A timer's clock gears and motor need a housing that holds them in line. Datum: the first axle's centre, y toward the second; heights from the underside.

- Two steel axles, 1 x 16 mm, 11.2 mm apart, feet at height 0.5. They must stand upright in their seats, without other fixings, while gears and lid go on, and stand firm once the lid is on: it holds the second's top, and the output gear, which runs in the lid, holds the first's.
- Gears up to 19.6 mm across on both axles; the lowest starts at 1.7 on the first axle and 3.7 on the second. The stack ends at 15.6.
- Motor below, 20 mm across, centred at y 6.8, with a 4.6 mm pinion pointing up and a terminal block 8 mm wide toward +x. It is 9.5 mm high, and the timer's rear wall lies 0.2 mm below it.
- Lid on top at 15.7, with two 3.04 mm pegs, 2.8 mm long, at y -13.4 and 24.6.
- Two support pegs from below on the same centres, about 3.1 mm across and 5 mm long.
- Room: x from -17 to +12.5.
- Mains parts nearby; 200,000 a year.

Gear centres decide whether the train runs, so axles, motor and lid all locate in one precision moulding. It is flame-retardant polycarbonate, which is stiff and stands next to mains parts.

The case is a slot-shaped cup, 23.4 mm wide, with walls of about 1.3 mm and a 1.4 mm floor. That leaves the largest wheels about 0.5 mm of air.

A 1 mm axle in a round hole would need a very close bore. Each seat has three flats instead, 0.95 mm across their inscribed circle, which give locally as the axle goes in. The seats stand in small bosses whose tops carry the lowest gears. They grip only 1.1 mm of the first axle and 3.1 mm of the second. That keeps the axles upright while the gears go on, since the bosses bear the gears' weight; under load the axles also need their hold at the top.

The motor presses 3 mm deep into a ring of 19.94 mm bore, with a notch that keys its terminal block. Its pinion enters through a 5.2 mm hole.

Two lugs take the support pegs in 3.3 mm holes from below and the lid's pegs in 3.0 mm holes from above. All of it pulls straight, without slides.

The part in CadQuery (millimetres):

```python
"""Gearbox case, drawn at its place in the timer: first axle at x -12.4, y 28.5, underside at z -24.9."""

import cadquery as cq

RIB_DRAFT = 0.6
DIAL_Y = 28.5
MOTOR_D = 20
MODULE = 0.4
MOTOR_TEETH, FIRST_TEETH, PINION_TEETH, WHEEL_TEETH, OUTPUT_TEETH, DRIVE_TEETH = 9, 25, 8, 48, 12, 50
GEARS = 7
GEAR_STEP = 2
AXLE_D = 1
AXLE_GRIP = 0.05
BOX_R, BOX_UNDER, BOX_FLOOR, BOX_TOP, BOX_PEG_Y, AXLE_FOOT = 11.7, -24.9, -23.5, -9.2, 19, -24.4
AXLE_A = (-MODULE * (OUTPUT_TEETH + DRIVE_TEETH) / 2, DIAL_Y)
AXLE_B = (AXLE_A[0], DIAL_Y + MODULE * (PINION_TEETH + WHEEL_TEETH) / 2)
MOTOR = (AXLE_A[0], DIAL_Y + MODULE * (MOTOR_TEETH + FIRST_TEETH) / 2)
BOX_MIDDLE = (AXLE_A[0], (AXLE_A[1] + AXLE_B[1]) / 2)
BOX_LUGS = [(AXLE_A[0], BOX_MIDDLE[1] + y) for y in (-BOX_PEG_Y, BOX_PEG_Y)]
GEAR_SPOTS = [(*(AXLE_B if k % 2 else AXLE_A), BOX_FLOOR + 0.3 + k * GEAR_STEP) for k in range(GEARS)]
PEG_D = 3


def post(spots, d, z0, z1, draft=RIB_DRAFT):
    """Round bosses or cored holes, d across at z0."""
    plan = cq.Workplane("XY", origin=(0, 0, z0)).pushPoints(spots).circle(d / 2)
    return plan.extrude(z1 - z0, taper=draft)


def gearbox_outline(r, z0, z1, draft=RIB_DRAFT):
    plan = (
        cq.Workplane("XY", origin=(0, 0, z0))
        .pushPoints([BOX_MIDDLE])
        .slot2D(AXLE_B[1] - AXLE_A[1] + 2 * r, 2 * r, 90)
    )
    return plan.extrude(z1 - z0, taper=draft)


case = (
    gearbox_outline(BOX_R, BOX_UNDER, BOX_TOP)
    .union(post(BOX_LUGS, 5.8, BOX_UNDER, BOX_TOP))
    .cut(gearbox_outline(BOX_R - 1.3, BOX_TOP, BOX_FLOOR))
    .cut(post(BOX_LUGS, 3.3, BOX_UNDER, BOX_TOP - 3))
    .cut(post(BOX_LUGS, PEG_D, BOX_TOP, BOX_TOP - 3, draft=0))
)

# the axles are pressed between three flats in blind seats, and capped above by output gear and lid
for x, y, z in GEAR_SPOTS[:2]:
    flats = (
        cq.Workplane("XY", origin=(x, y, AXLE_FOOT))
        .polygon(3, 2 * (AXLE_D - AXLE_GRIP))
        .extrude(z - AXLE_FOOT)
    )
    seat = post([(x, y)], AXLE_D + 0.2, AXLE_FOOT, z, draft=0).intersect(flats)
    case = case.union(post([(x, y)], 3, BOX_FLOOR, z - 0.1, draft=0)).cut(seat)

# the motor's seat, whose notch keys its terminal block; the rear wall keeps it in
notch = (
    cq.Workplane("XY", origin=(MOTOR[0] + MOTOR_D / 2, MOTOR[1], BOX_UNDER))
    .rect(4, 8.2)
    .extrude(-3)
)
case = (
    case.union(post([MOTOR], MOTOR_D + 2.6, BOX_UNDER, BOX_UNDER - 3, draft=0))
    .cut(post([MOTOR], MOTOR_D - 0.06, BOX_UNDER, BOX_UNDER - 3, draft=0))
    .cut(notch)
    .cut(post([MOTOR], 5.2, BOX_UNDER, BOX_FLOOR, draft=0))
)

result = case
```
